- Job: foot of a scissor lift for 150 kg; it joins the lift's lower bearings to a welded frame, so that the lift is built on the bench.
- Datum: body's middle, x across, y astern. The base lies on the frame's flat top, which is open from y 87 to 249. There the pivot blocks have no frame under them, and the battery's top is 3 mm below the plate.
- Frame threads, M6: (±100, -35), (±100, 25), (±52, 266), (±197, 266); also (±185, -154.5) and (±185, -117.5) for long screws through the roller tracks.
- On top: two pivot blocks centred at (±119, 157) and two roller tracks at (±185, -136). Each has four M5 threads in its underside, 27 across by 37 along.
- Also on top: rest pads with M6 studs at (±119, -150) and (±185, 171); a sensor bracket with M4 screws at (100, 54) and (100, 70).
- An actuator and leads pass up through the middle: |x| under 80, from the front to y 100.
- Loads if the actuator stalls with the load over the pivots: 2.1 kN upward at each track; 3 kN at each pivot, 24 above the plate, made up of 2.1 down and 2.2 toward the front.
- Width free: 450. 300 a year.

I make the base a flat plate, 420 x 455 mm, laser cut from 5 mm S235 and zinc plated. It has no bends, so all bearings stand on one plane.

The sixteen block and track screws come from below and are countersunk. Their heads must not stand out, because the plate lies on the frame. An M5 head is 3.1 mm deep, which 5 mm of plate takes with some left under it.

The tracks are pulled upward. Plain 6.6 mm holes therefore let long M6 screws pass through track and plate into the frame, and the 2.1 kN doesn't have to bend the plate. The other eight frame screws use the same hole size.

The pivot blocks stand over the frame's opening, so there each side of the plate is a beam 124 mm wide that spans 162 mm. At a stall its front support bears (2.1 x 92 + 2.2 x 26.5) / 162 = 1.55 kN. That makes 80 N m at the blocks' front screws, 51.5 mm away, and 190 MPa in the plate left between their countersinks. The rear windows leave only 54 mm of the width, but there the rear support's 0.55 kN makes 27 N m at most, and so no more than 120 MPa. S235 yields at 235 MPa, so 5 mm holds, but a thinner plate wouldn't.

A slot 172 mm wide, open at the front and running back to y 110, clears the actuator and its leads. Behind it a bridge joins both sides between the pivot blocks. Side notches and rear windows take out plate between the fixings. Pads and sensor bracket screw into threads in the plate, so they need no nuts underneath.

CAD program (FreeCAD, mm):

```python
"""Lift base."""

import FreeCAD as App
import Part
from FreeCAD import Vector


def both(*points):
    """The points on the body's right (-x), then their mirror images on its left (+x)."""
    return [(side * x, *rest) for side in SIDES for x, *rest in points]


def grid(x, y, across, along):
    """The corners of a rectangle about x, y."""
    return [(x + i * across / 2, y + k * along / 2) for i in SIDES for k in SIDES]


SIDES = -1, 1
CLEAR = {3: 3.4, 4: 4.5, 5: 5.5, 6: 6.6, 8: 9}  # clearance holes
THICK_T = 8
MID_T = 5
FRAME_X = 210
FLANGE = 28
REAR_BULKHEAD_Y = 249
BASE_BOLTS = both((100, -35), (100, 25))
BASE_REAR_BOLTS = both((52, 266), (197, 266))
FIXED_Y, TRACK_Y, CLUSTER_OUT, CLUSTER_IN, CLUSTER = 157, -136, 185, 119, (27, 37)
LINK_GAP = 1.2
SCISSOR_X = (CLUSTER_OUT + CLUSTER_IN) / 2
OUTER_X = SCISSOR_X + (LINK_GAP + THICK_T) / 2
OUTER_FACE = OUTER_X + THICK_T / 2 + LINK_GAP
TRACK_HOLES = [(CLUSTER_OUT - OUTER_FACE, way * CLUSTER[1] / 2) for way in SIDES]
TRACK_BOLTS = both(*[(CLUSTER_OUT, TRACK_Y + y) for _, y in TRACK_HOLES])
PADS = both((CLUSTER_IN, TRACK_Y - 14), (CLUSTER_OUT, FIXED_Y + 14))
SENSOR_BOLTS = [(100, 54), (100, 70)]


def area(x0, x1, y0, y1, radius):
    box = Part.makeBox(abs(x1 - x0), abs(y1 - y0), MID_T, Vector(min(x0, x1), min(y0, y1), 0))
    return box.makeFillet(radius, [e for e in box.Edges if e.BoundBox.ZLength > MID_T / 2])


def base_block_bolts():
    return [p for x, y in both((CLUSTER_OUT, TRACK_Y), (CLUSTER_IN, FIXED_Y)) for p in grid(x, y, *CLUSTER)]


def countersunk(x, y, radius, sink_radius):
    """A 90 degree countersunk hole, its head on the underside."""
    depth = sink_radius - radius
    head = Part.makeCone(sink_radius, radius, depth, Vector(x, y, 0))
    return head.fuse(Part.makeCylinder(radius, MID_T - depth, Vector(x, y, depth)))


base = area(-FRAME_X, FRAME_X, -178, REAR_BULKHEAD_Y + FLANGE, 10)

cutouts = [area(-86, 86, -220, 110, 20), area(-86, 86, 150, 240, 20)]
for side in SIDES:
    cutouts.append(area(side * 138, side * 260, -92, 70, 20))
    cutouts.append(area(side * 115, side * 185, 200, 240, 15))
base = base.cut(cutouts)

holes = []
for points, d in ((BASE_BOLTS + BASE_REAR_BOLTS + TRACK_BOLTS, CLEAR[6]), (PADS, 6), (SENSOR_BOLTS, 4)):
    holes += [Part.makeCylinder(d / 2, MID_T, Vector(x, y, 0)) for x, y in points]
holes += [countersunk(x, y, CLEAR[5] / 2, 5.6) for x, y in base_block_bolts()]
base = base.cut(holes)

result = base.removeSplitter()
Part.show(result)
```
